People drag a dead cleaning robot by a steel tube across its back. This bracket holds the tube's left end.

Datum: the robot's centreline, at its flat back face; heights above the floor.
- The back face is a 3 mm ABS cover on a 3 mm steel sheet. Two M6 clinch nuts sit in the steel: 188 mm left of centre, at 1,062 and 1,112 mm.
- Tube: 25 mm in diameter, mild steel, level across the robot, its axis 75 mm behind the face at 1,170 mm. It ends 225 mm left of centre and never comes off.
- Load on this side: 250 N in any direction, half of a hard pull.
- Bare hands and wet gloves hold it, and it gets knocked against door frames.
- 200 a year.

The bracket is an angle in 4 mm S235: a cheek that the tube passes through, and a flange turned inward against the back face. It is laser cut, rounded along its outline, bent once, welded to the tube and powder coated with it.

The tube sits above both bolts, so a pull to the rear prises the flange off from the top. It tips about the foot of its flat, 1 mm above its rounded lower edge, and 250 N × 125 mm puts 438 N on the upper bolt. That bolt stands 22 mm from the bend, so the flange bends with 9.6 N m; over about 40 mm of its width that is 90 MPa at 4 mm. In 3 mm it would be near 160, too close for hire use.

The flange is 88 mm high, which spreads the bolts' load on the face. The hole is 25.3 mm, so the tube slides through and stands 7 mm proud for an outside weld. Corners round the hand are 18 to 20 mm in radius. The laser leaves the sheet's own edges square, though, and these can cut a bare hand: the whole outline, cheek and flange, is rounded to 1 mm on both sides before it is bent.

CAD program (OpenSCAD, mm):

```openscad
// Left handle bracket. x runs left from the robot's centreline, y aft and z up from the floor; the back face is at y = 205.

$fn = 96;
eps = 0.01;

CLEAR_M6 = 6.6;  // clearance hole, ISO 273
BACK_Y = 205;
HANDLE = [280, 1170];
HANDLE_D = 25;
HANDLE_BOLTS = [for (z = [1062, 1112]) [188, z]];
HANDLE_CHEEK_X = 214;
HANDLE_T = 4;

back = BACK_Y + 2 * HANDLE_T;
low = 1044;
high = 1132;
leg = 38;
bend_x = HANDLE_CHEEK_X - HANDLE_T;
edge_r = 1;  // for bare hands; it runs on round the bend and the flange

// The outward normal of an edge of a counterclockwise outline.
function normal(a, b) = let (d = (b - a) / norm(b - a)) [d.y, -d.x];

// The arc at corner p between a and b, moved inwards by inset.
function corner(a, p, b, r, inset) =
    let (
        n0 = normal(a, p),
        n1 = normal(p, b),
        turn = atan2(cross(n0, n1), n0 * n1),
        side = sign(turn),
        centre = p - side * r * (n0 + n1) / (1 + n0 * n1),
        start = atan2(n0.y, n0.x),
        steps = ceil(abs(turn) * $fn / 360)
    )
    [for (i = [0:steps])
        let (angle = start + turn * i / steps)
        centre + (side * r - inset) * [cos(angle), sin(angle)]];

// A counterclockwise outline with its corners rounded. The edge from the last point to the first stays in place.
function outline(points, radii, inset = 0) =
    let (last = len(points) - 1)
    [
        points[0] - inset * normal(points[0], points[1]),
        for (i = [1:last - 1])
            each corner(points[i - 1], points[i], points[i + 1], radii[i], inset),
        points[last] - inset * normal(points[last - 1], points[last])
    ];

// A flat sheet with rounded edges, square where it meets the bend.
module sheet(points, radii, t) {
    steps = $fn / 4;
    lower = [for (i = [0:steps])
        let (a = 90 * i / steps)
        [edge_r * (1 - sin(a)), edge_r * (1 - cos(a))]];
    levels = [
        each lower,
        for (i = [steps:-1:0]) [lower[i][0], t - lower[i][1]]
    ];
    n = len(outline(points, radii));
    m = len(levels);

    polyhedron(
        points = [for (level = levels)
            for (p = outline(points, radii, level[0])) [p.x, p.y, level[1]]],
        faces = [
            [for (i = [0:n - 1]) i],
            [for (i = [n - 1:-1:0]) (m - 1) * n + i],
            for (k = [0:m - 2])
                for (i = [0:n - 1])
                    let (j = (i + 1) % n)
                    [k * n + i, (k + 1) * n + i, (k + 1) * n + j, k * n + j]
        ],
        convexity = 6
    );
}

module cheek() {
    translate([HANDLE_CHEEK_X, 0, 0])
        rotate([90, 0, 90])
            sheet(
                [
                    [back - eps, low],
                    [back + 14, low],
                    [HANDLE.x + 21, HANDLE.y - 45],
                    [HANDLE.x + 21, HANDLE.y + 20],
                    [HANDLE.x - 25, HANDLE.y + 20],
                    [back + 14, high],
                    [back - eps, high]
                ],
                [0, 8, 20, 18, 18, 8, 0],
                HANDLE_T
            );
}

module knee() {
    translate([bend_x, back, 0])
        rotate([0, 0, -90])
            rotate_extrude(angle = 90, convexity = 4)
                translate([HANDLE_T, low])
                    offset(r = edge_r)
                        offset(delta = -edge_r)
                            square([HANDLE_T, high - low]);
}

module flange() {
    translate([0, BACK_Y + HANDLE_T, 0])
        rotate([90, 0, 0])
            sheet(
                [
                    [bend_x + eps, high],
                    [bend_x - leg, high],
                    [bend_x - leg, low],
                    [bend_x + eps, low]
                ],
                [0, 2 * HANDLE_T, 2 * HANDLE_T, 0],
                HANDLE_T
            );
}

// The holes of the fasteners that stand on the back.
module drills(spots, d, reach = 10) {
    for (p = spots)
        translate([p.x, BACK_Y, p.y])
            rotate([90, 0, 0])
                cylinder(d = d, h = 2 * reach, center = true);
}

module left_handle_bracket() {
    difference() {
        union() {
            cheek();
            knee();
            flange();
        }
        translate([HANDLE_CHEEK_X - 1, HANDLE.x, HANDLE.y])
            rotate([0, 90, 0])
                cylinder(r = HANDLE_D / 2 + 0.15, h = HANDLE_T + 2);
        drills(HANDLE_BOLTS, CLEAR_M6);
    }
}

left_handle_bracket();
```
